This housing turns a lift's drive from a horizontal motor to a vertical lead screw, and carries the screw's thrust of up to 650 N. The datum is where the two axes cross; x runs away from the motor and z up. The frame's face lies 29 mm behind, with 4 mm pins at (28.5, 28) and (−10, −34.5). A NEMA 23 motor face stands at x = −41: pilot 38.1 mm, screws on a 47.14 mm square. Two angular-contact bearings, 8 × 22 × 7 mm, start at z = 37 and are clamped from above. The mitre gears are 32 mm across, with backs 28 mm from the datum, and run in grease. A guide rail ends at z = 29, and its blocks reach to x = −18; their travel stop screws in at x = −35, z = 28. 120 are made a year.

Both axes must meet, so one milled block of 6061 holds the bearing bore and the motor's pilot, each placed within 0.05 mm from the same faces. Separate motor and bearing brackets would have to be aligned at each assembly.

The gear room is milled from the open front, 49 mm deep with 8.5 mm corners, so gears and set screws can be reached before a cover closes it. The pinion enters with the motor through a 34 mm hole, wide enough for its 32 mm teeth.

The bearings sit on a shoulder over a 3 mm web. At 650 N its shear is 650/(π × 22 × 3) = 3 MPa. The bore is 13.5 mm deep for 14 mm of bearings, so the retainer presses on their outer rings and not on the housing. A notch from x = −17 outward and z = 28 upward clears rail and blocks, and its floor takes the stop. Feet 8 mm thick at the side and bottom carry the frame screws and pins outside the gear room.

CAD program (CadQuery, mm):

```python
"""Gear housing."""

from math import radians, tan
import cadquery as cq

PITCH = {3: 0.5, 4: 0.7}
CLEAR = {4: 4.5}
LEAD_IN = 0.5
DRILL_POINT = 140

SPINE_T = 12
PIN_D = 4
PIN_SLIDE = 1
PIN_FIT = 0.02
AXIS_Y, MOTOR_FACE_X = 41, -31
MOTOR_HOLES = 47.14
MOTOR_PILOT = 38.1
SCREW_X = 10
GEAR_BACK = 28
BEARING_D = 22
BEARING_W = 7
ABUTMENT_D = 18.5
THRUST_SEAT = 37
THRUST_TOP = THRUST_SEAT + 2 * BEARING_W
CLAMP_GAP = 0.5  # the retainer bears on the outer rings, not on the housing
HOUSING_X, HOUSING_HALF = (MOTOR_FACE_X - SCREW_X, 23), AXIS_Y - SPINE_T
HOUSING_TOP, HOUSING_NOTCH = THRUST_TOP - CLAMP_GAP, (-17, 28)
FOOT_W, FOOT_T, FOOT_R = 11, 8, 4
GEAR_ROOM_X, GEAR_ROOM_HALF, GEAR_ROOM_NECK, GEAR_ROOM_TOP, GEAR_ROOM_FLOOR, GEAR_ROOM_R = (-33, 18), 19, -14, 34, -20, 8.5
PILOT_BORE, PILOT_DEPTH, PINION_WAY = MOTOR_PILOT + 0.05, 2.5, 34

COVER_HOLES = [(-24, 22.5), (-24, -23.5), (17, -23.5), (17, 37)]  # x, z
FOOT_SIDE, FOOT_END = HOUSING_X[1] + FOOT_W / 2, -HOUSING_HALF - FOOT_W / 2
HOUSING_SCREWS = [(FOOT_SIDE, 42), (FOOT_SIDE, -20), (-28, FOOT_END), (8, FOOT_END)]  # x, z
HOUSING_PINS = [(FOOT_SIDE, 28), (-10, FOOT_END)]  # x, z


def block(xs, ys, zs):
    """A box between two x, two y and two z."""
    return cq.Workplane(origin=(xs[0], ys[0], zs[0])).box(
        xs[1] - xs[0], ys[1] - ys[0], zs[1] - zs[0], centered=False)


def tapped(face, screw, depth, blind=3):
    """Tapped holes at the points of a face; blind: pitches of drilled hole under the thread."""
    r, core = screw / 2, (screw - PITCH[screw]) / 2
    bottom = -depth - blind * PITCH[screw]
    point = core / tan(radians(DRILL_POINT / 2))
    tool = (
        cq.Workplane("XZ")
        .polyline([(0, 0), (r, 0), (r, -depth), (core, -depth), (core, bottom), (0, bottom - point)])
        .close()
        .revolve(360, (0, 0, 0), (0, 1, 0))
        .val()
    )
    return face.eachpoint(lambda loc: tool.moved(loc), True)


(left, right), (notch_x, notch_z) = HOUSING_X, HOUSING_NOTCH
width = (-HOUSING_HALF, HOUSING_HALF)

foot = (
    block((left, right + FOOT_W), (-HOUSING_HALF, -HOUSING_HALF + FOOT_T), (-HOUSING_HALF - FOOT_W, HOUSING_TOP))
    .edges("|Y")
    .edges(">X or (<X and <Z)")
    .fillet(FOOT_R)
)
part = foot.union(block(HOUSING_X, width, (-HOUSING_HALF, HOUSING_TOP)))

# room for the rail and its blocks
part = part.cut(block((left, notch_x), width, (notch_z, HOUSING_TOP)))

# room for the gears
gear_room = (
    cq.Workplane("XZ", origin=(0, HOUSING_HALF, 0))
    .polyline([
        (GEAR_ROOM_X[0], -GEAR_ROOM_HALF),
        (GEAR_ROOM_X[1], -GEAR_ROOM_HALF),
        (GEAR_ROOM_X[1], GEAR_ROOM_TOP),
        (GEAR_ROOM_NECK, GEAR_ROOM_TOP),
        (GEAR_ROOM_NECK, GEAR_ROOM_HALF),
        (GEAR_ROOM_X[0], GEAR_ROOM_HALF),
    ])
    .close()
    .extrude(HOUSING_HALF - GEAR_ROOM_FLOOR)
    .edges("|Y")
    .edges("<X or >X or >Z")
    .fillet(GEAR_ROOM_R)
)
part = part.cut(gear_room)

# seat of two 708 bearings
bearing_seat = (
    cq.Workplane("XZ")
    .polyline([
        (0, HOUSING_TOP),
        (BEARING_D / 2 + LEAD_IN, HOUSING_TOP),
        (BEARING_D / 2, HOUSING_TOP - LEAD_IN),
        (BEARING_D / 2, THRUST_SEAT),
        (ABUTMENT_D / 2, THRUST_SEAT),
        (ABUTMENT_D / 2, GEAR_BACK),
        (0, GEAR_BACK),
    ])
    .close()
    .revolve(360, (0, 0, 0), (0, 1, 0))
)
part = part.cut(bearing_seat)

# NEMA 23 pilot
pinion_end = GEAR_ROOM_X[0] + GEAR_ROOM_R
pilot = (
    cq.Workplane("XY")
    .polyline([
        (left, 0),
        (left, PILOT_BORE / 2 + LEAD_IN),
        (left + LEAD_IN, PILOT_BORE / 2),
        (left + PILOT_DEPTH, PILOT_BORE / 2),
        (left + PILOT_DEPTH, PINION_WAY / 2),
        (pinion_end, PINION_WAY / 2),
        (pinion_end, 0),
    ])
    .close()
    .revolve(360, (0, 0, 0), (1, 0, 0))
)
part = part.cut(pilot)

# spine screws
back = cq.Workplane("XZ", origin=(0, -HOUSING_HALF, 0))
part = part.copyWorkplane(back).pushPoints(HOUSING_SCREWS).hole(CLEAR[4], FOOT_T)

# spine pins: a reamed hole for the first, and for the second a slot that points at it
pin_hole = PIN_D + PIN_FIT
first, second = HOUSING_PINS
part = part.copyWorkplane(back).pushPoints([first]).cskHole(pin_hole, pin_hole + 0.6, 90, FOOT_T)
slot = (
    cq.Workplane(cq.Plane(
        origin=(second[0], -HOUSING_HALF, second[1]),
        xDir=(second[0] - first[0], 0, second[1] - first[1]),
        normal=(0, 1, 0),
    ))
    .slot2D(PIN_SLIDE + pin_hole, pin_hole)
    .extrude(FOOT_T)
)
part = part.cut(slot)

# motor screws
motor_face = cq.Workplane("ZY", origin=(left, 0, 0)).rarray(MOTOR_HOLES, MOTOR_HOLES, 2, 2)
part = part.cut(tapped(motor_face, 4, 8.5))

# cover screws
cover_face = cq.Workplane("ZX", origin=(0, HOUSING_HALF, 0)).pushPoints([(z, x) for x, z in COVER_HOLES])
part = part.cut(tapped(cover_face, 3, 6))

# retainer screws
top_face = cq.Workplane("XY", origin=(0, 0, HOUSING_TOP)).rarray(23, 21, 2, 2)
part = part.cut(tapped(top_face, 3, 6))

# stop bolt
notch_face = cq.Workplane("XY", origin=(0, 0, notch_z)).pushPoints([(-35, -1)])
part = part.cut(tapped(notch_face, 3, 5.5, blind=2))

result = part
```
